A camera boom is set to its angle by hand and must then stay there, held by a lining on each side of its root. The root is a knuckle with a round end of 36 mm, its edges rounded by 2 mm, between two fork cheeks that leave a gap of 1 mm on each side; an 8 mm bolt through the middle squeezes the fork with about 600 N when its knob is tightened to 1 N m, and a 4 mm stop pin passes through the knuckle at 12 mm from the bolt's axis. The level boom weighs on the joint with 1.3 N m and shakes as the robot drives outdoors; 100 linings a year are needed.

Metal on metal would hold too little at a knob torque that fingers can give. Hard NBR sheet, with a friction of about 0.4, does better and stands rain and grease.

The rounded edges leave a flat face of 32 mm on the knuckle, and the lining uses all of it. With a bore of 17 mm the rubber works at a mean radius of 12.6 mm. Two linings then hold 2 × 0.4 × 600 N × 12.6 mm = 6 N m, more than four times the boom's weight, which leaves a reserve for shaking. The pressure is about 1 MPa.

At 1 mm thick it fills the gap, so the cheeks need not bend before they grip. A 4 mm hole at 12 mm radius lets the stop pin through. The lining is bonded to the knuckle, so all slip happens against the cheek. The pin goes in after the bonding and is no key: alone it would have to take one lining's 3 N m as 250 N on 4 mm² of rubber, about 63 MPa, and would tear the hole. The bore leaves 1.5 mm of rubber inside that hole. At 100 a year laser cutting from sheet needs no die.

CAD program (build123d, mm):

```python
"""Friction washer. A hard rubber lining, bonded to the knuckle, with a hole for the stop pin. With the knob at 1 N m the pair holds 6 N m; the level boom weighs 1.3."""

from build123d import *

STOP_PIN_R = 12
STOP_PIN_D = 4
FRICTION_D = 32
FRICTION_BORE = 17
FRICTION_T = 1
RIGHT = (1, 0, 0)
AHEAD = (0, 1, 0)
UP = (0, 0, 1)
ON_BASE = (Align.CENTER, Align.CENTER, Align.MIN)
CUT = Mode.SUBTRACT


def aim(point, way, across=None):
    """A place at point whose z points along way."""
    return Location(Plane(point, across or (AHEAD if abs(way[0]) > 0.5 else RIGHT), way))


def rod(points, way, d, length, mode=Mode.ADD):
    with Locations(*[aim(point, way) for point in points]):
        Cylinder(d / 2, length, align=ON_BASE, mode=mode)


def drill(points, way, d, depth):
    rod(points, way, d, depth, CUT)


def make_ring(bore, d, length):
    with BuildPart() as ring:
        Cylinder(d / 2, length, align=ON_BASE)
        Cylinder(bore / 2, length, align=ON_BASE, mode=CUT)
    return ring.part


with BuildPart() as washer:
    add(make_ring(FRICTION_BORE, FRICTION_D, FRICTION_T))
    drill([(STOP_PIN_R, 0, 0)], UP, STOP_PIN_D, FRICTION_T)

result = washer.part
```
